- What it does: carries one motor of a small quadcopter, and can be replaced at the field by drawing it straight outward.
- Distances run from the craft's centre along the arm. Three more arms meet it there, 90° apart.
- Clamped between round feet above (8 mm across at 14.3 mm, 11 mm across at 32 mm) and a flat plate below, by an M3 screw through each of those two points.
- At 21.57 mm an M3 board screw with a 5.5 mm head passes up through the arm and must not hold it.
- Motor axis at 117.5 mm: four M3 screws from below on a 16 mm circle, at 45° to the arm. The shaft's clip, up to 7 mm across, needs room.
- Loads at the motor: 15 N up in flight, 200 N in a crash without a lasting bend. With 40 g there, no ringing below 120 Hz.
- Outdoors, grit and wet grass. Every gram counts.
- 80 a year. Carbon laminate can't be cut here.

The crash load and the 120 Hz limit call for a stiff, strong sheet. With carbon ruled out, that is 7075-T6, 5 mm thick, routed with the rolling direction along the arm and anodised.

The arm is about 18 mm wide near the outer screw, where bending peaks, and tapers to about 9 mm before the motor. Two long pockets from below leave a 0.7 mm skin and save about 6 g. The worst shank section, 80 mm out, sees 200 x 37.5 x 3.0 / 60 = 375 MPa against a yield of about 500.

The metal next to the clamp and motor screws keeps its full 5 mm, so the screws pull on solid metal. The outer foot's edge laps 2 mm over a round 9 mm pocket at 24 mm and 0.5 mm over the first long one, where it rests on the 0.7 mm skin. The pad has a 7.5 mm relief for the clip and a fifth lobe with a short slot at the tip. A 6.5 mm hole passes the board screw, head and all. The root ends in a 90° point, so four arms meet at the centre with 0.28 mm between their faces.

The part in build123d (millimetres):

```python
"""Arm."""

import functools
import math
from build123d import *

INNER_SCREW, OUTER_SCREW = 14.3, 32  # from the centre
SCREW_RADII = (INNER_SCREW, OUTER_SCREW)
STACK_PITCH = 30.5  # standard flight controller pattern, 30.5 x 30.5 for M3
STACK_RADIUS = STACK_PITCH / math.sqrt(2)
M3_HOLE = 3.2
LEAD_IN = 0.3  # at the mouths of the screw holes
ARM_T = 5
MOTOR_RADIUS = 117.5  # 235 from motor to motor
POINT_GAP, POINT_W = 0.2, 9.6  # the four square points key each other at the centre
SHOULDER_AT, SHOULDER_W, SHOULDER_R = 33, 18.2, 30
NECK_AT, NECK_W, NECK_R = 102, 8.8, 12
MOTOR_PCD, MOTOR_HOLE = 16, 3.1  # standard 16 x 16 motor base, four M3
MOTOR_RELIEF = 7.5  # room for the motor shaft's clip
TIP_SLOT_AT, TIP_SLOT_L = 9.8, 4  # from the motor's axis
LOBE_R, HOLLOW_R = 3.6, 5
STACK_HEAD_HOLE = 6.5  # an M3 board screw goes through, head and all, to its seat above the arm
ARM_SKIN = 0.7
ARM_POCKETS = ((37, 8, 84, 8), (85, 7.4, 111.5, 5.6))  # start, width there, end, width there
ROOT_POCKET_AT, ROOT_POCKET_D = 24, 9
POINT_HOLE_AT, POINT_HOLE = 6.7, 7.4
SQUARE = ((1, 1), (-1, 1), (-1, -1), (1, -1))


@functools.cache
def arm_outline():
    """The arm from its point at the frame's centre to the five lobes of the motor pad."""
    lobe = MOTOR_PCD / 2 / math.sqrt(2)
    neck, first_lobe = Vector(NECK_AT, NECK_W / 2), Vector(MOTOR_RADIUS - lobe, lobe)
    reach = first_lobe - neck
    flare = neck + reach.normalized().rotate(Axis.Z, math.degrees(math.asin(LOBE_R / reach.length))) * math.sqrt(reach.length**2 - LOBE_R**2)
    lobes = [(MOTOR_RADIUS + p * lobe, q * lobe) for p, q in SQUARE] + [(MOTOR_RADIUS + TIP_SLOT_AT, 0)]
    half = [(POINT_GAP + POINT_W / 2, POINT_W / 2), (SHOULDER_AT, SHOULDER_W / 2), (neck.X, neck.Y), (flare.X, flare.Y), lobes[1], lobes[0]]
    with BuildSketch() as outline:
        Polygon((POINT_GAP, 0), *[(x, -y) for x, y in half], lobes[-1], *half[::-1], align=None)
        with Locations(*lobes):
            Circle(LOBE_R)
        for at, radius in ((SHOULDER_AT, SHOULDER_R), (NECK_AT, NECK_R)):
            fillet(outline.vertices().filter_by_position(Axis.X, at - 0.1, at + 0.1), radius)
    with BuildSketch() as rounded:
        add(outline.sketch)
        offset(amount=HOLLOW_R)
        offset(amount=-HOLLOW_R)
    return rounded.sketch


def drop_outline(first, first_d, second, second_d):
    """Two circles on the x axis, joined by their tangents."""
    lean = math.asin((first_d - second_d) / 2 / (second - first))
    half = [(at + d / 2 * math.sin(lean), d / 2 * math.cos(lean)) for at, d in ((first, first_d), (second, second_d))]
    with BuildSketch() as outline:
        Polygon(*[(x, -y) for x, y in half], *half[::-1], align=None)
        for at, d in ((first, first_d), (second, second_d)):
            with Locations((at, 0)):
                Circle(d / 2)
    return outline.sketch


def arm_pockets():
    return [drop_outline(start + start_w / 2, start_w, end - end_w / 2, end_w) for start, start_w, end, end_w in ARM_POCKETS]


with BuildPart() as arm:
    extrude(arm_outline(), ARM_T)
    with Locations(*[(radius, 0) for radius in SCREW_RADII]):
        Hole(M3_HOLE / 2)
    chamfer(arm.edges().filter_by(GeomType.CIRCLE).filter_by(lambda e: e.is_closed).group_by(Axis.Z)[0], LEAD_IN)
    with Locations((STACK_RADIUS, 0)):
        Hole(STACK_HEAD_HOLE / 2)
    with Locations((MOTOR_RADIUS, 0)):
        Hole(MOTOR_RELIEF / 2)
        with PolarLocations(MOTOR_PCD / 2, 4, 45):
            Hole(MOTOR_HOLE / 2)
    with BuildSketch():
        with Locations((MOTOR_RADIUS + TIP_SLOT_AT, 0)):
            SlotOverall(TIP_SLOT_L, MOTOR_HOLE)
        with Locations((POINT_HOLE_AT, 0)):
            Circle(POINT_HOLE / 2)
    extrude(amount=ARM_T, mode=Mode.SUBTRACT)
    with BuildSketch():
        add(arm_pockets())
        with Locations((ROOT_POCKET_AT, 0)):
            Circle(ROOT_POCKET_D / 2)
    extrude(amount=ARM_T - ARM_SKIN, mode=Mode.SUBTRACT)

result = arm.part
```
